We need the left rear upright of a 1:12 display chair, from floor to top rail; 24 a year, for heated rooms.

Datum: middle of its upright front face; x towards the chair's middle, y back, z up. The post is turned 14.5° to face the sitter, so the chair's rails enter at that slant.

- Floor: z 0.77 at y 0, rising 1.45° rearwards.
- Rails, 1 mm thick. From the front, ending at x 0.20, y 1.19: one 3.8 high at z 33.1, one 2.1 high at z 19. From the inner side, ending at x 0.09, y 2.46: the same heights at z 33.1 and 23.
- Seat, z 35 to 37.2: stops against the front and inner faces.
- Low rail: glued to the inner face, y 0.7 to 3.3, z 36.6 to 38.8.
- Top rail, 9.8 high: its rear face starts at y 7.66, z 66.03 and leans back 8.7°. A socket 2.6 wide and 0.8 deep in its lower edge, canted 2.2°, locates it on the post.

Loads: 10 N downwards; 2 N fore and aft at z 75.

The post must carry a push at the top down past four rail pockets, so I make it one piece of oak. It is routed from thin board, with the grain tilted 4° back to suit the leaning part, then mortised from two sides in a 14.5° cradle.

It is 2.5 mm wide. The front stays upright from about z 17 to 35.5, which covers all the pockets. Depth is 3.6 mm at the lower pockets, about 4.2 mm at the seat, and 2.7 mm at the foot and just below the top rail. Around the upper pockets about 4 mm³ of section modulus is left: 2 × 44 / 4 = 22 N/mm², against about 90 for oak.

The pockets slant with the rails, so those keep square ends; the thinnest wall is 0.54 mm. The top rail lies in a lap 1.2 mm deep, whose shoulder enters the socket. A drilled root lets it seat fully. Outer edges are rounded 0.4 mm, inner ones 0.2 mm.

The part in FreeCAD (millimetres):

```python
"""Left back post."""

from math import asin, atan, cos, degrees, radians, sin, tan

import FreeCAD as App
import Part
from FreeCAD import Placement, Rotation, Vector

TIP = 1.5  # the feet are cut so that frame and seat slope back
LEG, LEG_H = 3.4, 35
DEPTH = 29.5  # from the fronts of the legs to the fronts of the posts
BACK_R, TOE = 61, 14.5  # the posts stand on an arc, each turned to face its centre
EASE, ARRIS = 0.4, 0.2  # radii of the rounded edges, and of those that are only sanded
POST_W, POST_D, FOOT_D, TOP_D = 2.5, 3.6, 2.7, 2.3
RAKE, POST_LEAN = 1.5, 12.5  # how far a foot stands back, and the lean above the seat
FRONT_KNEES, FRONT_BEND_R = (16.5, 37), 14  # heights between which a face is upright, and the radius of its bends
REAR_KNEES, REAR_BEND_R = (19, 33.5), 80
NECK_L = 30  # from the upper knee to the crest
LAP_D, LAP_L, TOP_R = 1.2, 8, 1  # the crest lies in a lap, and the post ends rounded behind it
STRIP_T = 1
APRON_H = 3.8
STRETCHER_H = 2.1
REAR_IN = 2.4  # middle of the rear rails, behind the fronts of the posts
SIDE_OUT = 0.1  # a side rail lies outside the post's middle, which evens the walls of its slanting mortise
SIDE_STRETCHER_Z = 19
REAR_STRETCHER_Z = 23
LEG_MORTISE_D, POST_MORTISE_D = 1.1, 1.2  # a rail stands on the floor of its mortise
PLAY = 0.05  # room for glue in every joint
CORNER_R = 0.2
LEAN = 9  # of crest and slats alike, so that the slats stand in line with their mortises
CREST_H = 9.8
CREST_T = 2.4
SOCKET_D = 0.8  # each post's shoulder is let into the crest, and locates it sideways
SIDES = (-1, 1)
X_AXIS, Z_AXIS = Vector(1, 0, 0), Vector(0, 0, 1)
APRON_Z = LEG_H - APRON_H / 2
LEG_X = BACK_R * sin(radians(TOE))
BACK_Y = DEPTH - BACK_R * cos(radians(TOE))
POST_AT = {side: Placement(Vector(0, BACK_Y, 0), Rotation(Z_AXIS, -side * TOE)) * Placement(Vector(0, BACK_R, 0), Rotation()) for side in SIDES}
SIDE_L = DEPTH - LEG + LEG_MORTISE_D + POST_MORTISE_D
REAR_L = round(2 * (LEG_X + REAR_IN * tan(radians(TOE)) + POST_MORTISE_D) - POST_W / cos(radians(TOE)), 1)
REAR_AT = Placement(Vector(0, DEPTH + REAR_IN, 0), Rotation())
SIDE_AT = {side: Placement(Vector(side * (LEG_X + SIDE_OUT), DEPTH + POST_MORTISE_D - SIDE_L / 2, 0), Rotation(Z_AXIS, 90)) for side in SIDES}
SPAN = degrees(atan(tan(radians(TOE)) * cos(radians(LEAN))))
FLARE = degrees(asin(sin(radians(TOE)) * sin(radians(LEAN))))
LAP_LEAN = degrees(asin(cos(radians(SPAN)) * sin(radians(LEAN))))
NECK = Placement(Vector(0, 0, FRONT_KNEES[1]), Rotation(X_AXIS, -POST_LEAN)) * Placement(Vector(0, 0, NECK_L), Rotation())
LAP = NECK * Placement(Vector(0, LAP_D, 0), Rotation(X_AXIS, POST_LEAN - LAP_LEAN))
LAP_SHOULDER = LAP * Placement(Vector(0, 0, SOCKET_D - POST_W / 2 * tan(radians(FLARE))), Rotation())
LAP_RELIEF = LAP_SHOULDER.multVec(Vector(0, -CORNER_R * 2 / 3, CORNER_R * 2 / 3))  # a drilled root lets the crest come home


def rail_mortises(rails_at, end, stretcher_z, depth):
    """For an apron and a stretcher whose ends lie at this x of their place."""
    rails = ((APRON_Z, APRON_H), (stretcher_z, STRETCHER_H))
    inward = Rotation(Z_AXIS, Vector(-end, 0, 0))
    return [(rails_at * Placement(Vector(end, 0, z), inward), height + PLAY, STRIP_T + PLAY, depth) for z, height in rails]


def post_mortises(side):
    """In the inner face, and in the front face; they run in line with the rails."""
    into = POST_AT[side].inverse()
    return (rail_mortises(into * REAR_AT, side * REAR_L / 2, REAR_STRETCHER_Z, POST_MORTISE_D),
            rail_mortises(into * SIDE_AT[side], SIDE_L / 2, SIDE_STRETCHER_Z, POST_MORTISE_D))


def hollow(floor, length, width, depth):
    """The wood that a mortise takes away."""
    box = Part.makeBox(length, width, 2 * depth, Vector(-length / 2, -width / 2, 0))
    corners = [edge for edge in box.Edges if abs(edge.CenterOfMass.z - depth) < 1e-6]
    wood = box.makeFillet(CORNER_R, corners)
    wood.Placement = floor
    return wood


def rounded_face(corners):
    """A polygon from pairs of corner and radius; a radius of 0 leaves the corner sharp."""
    points = [point for point, radius in corners]
    bends = []
    for i, (point, radius) in enumerate(corners):
        if not radius:
            bends.append((point,))
            continue
        back = (points[i - 1] - point).normalize()
        ahead = (points[(i + 1) % len(points)] - point).normalize()
        half = back.getAngle(ahead) / 2
        reach = radius / tan(half)
        middle = point + (back + ahead).normalize() * (radius / sin(half) - radius)
        bends.append((point + back * reach, middle, point + ahead * reach))
    edges = []
    for i, bend in enumerate(bends):
        edges.append(Part.LineSegment(bends[i - 1][-1], bend[0]).toShape())
        if len(bend) == 3:
            edges.append(Part.Arc(*bend).toShape())
    return Part.Face(Part.Wire(edges))


def post_outline():
    """The post from the side, as y and z: upright at the aprons and stretchers, tapering to foot and top."""
    foot = [(y, (DEPTH + y * cos(radians(TOE))) * tan(radians(TIP))) for y in (RAKE, RAKE + FOOT_D)]
    top = [(p.y, p.z) for p in (NECK.multVec(Vector(0, y, LAP_L)) for y in (0, TOP_D))]
    front, rear = [(0, z) for z in FRONT_KNEES], [(POST_D, z) for z in REAR_KNEES]
    outline = [
        (foot[0], 0),
        (front[0], FRONT_BEND_R),
        (front[1], FRONT_BEND_R),
        (top[0], 0),
        (top[1], TOP_R),
        (rear[1], REAR_BEND_R),
        (rear[0], REAR_BEND_R),
        (foot[1], 0),
    ]
    return rounded_face([(Vector(-POST_W / 2, y, z), radius) for (y, z), radius in outline])


def edges_at(shape, x):
    """The edges that lie in the side face at this x."""
    return [edge for edge in shape.Edges if abs(edge.CenterOfMass.x - x) < 1e-6]


side = -1

inner, front = post_mortises(side)
post = post_outline().extrude(Vector(POST_W, 0, 0))
post = post.makeFillet(EASE, edges_at(post, -POST_W / 2))
post = post.makeFillet(ARRIS, edges_at(post, POST_W / 2))

lap = Part.makeBox(2 * POST_W, CREST_T, CREST_H, Vector(-POST_W, -CREST_T, 0))
lap.Placement = LAP_SHOULDER
relief = Part.makeCylinder(CORNER_R, 2 * POST_W, LAP_RELIEF - Vector(POST_W, 0, 0), X_AXIS)
post = post.cut(lap).cut(relief)
for mortise in inner + front:
    post = post.cut(hollow(*mortise))

result = post.removeSplitter()
Part.show(result)
```
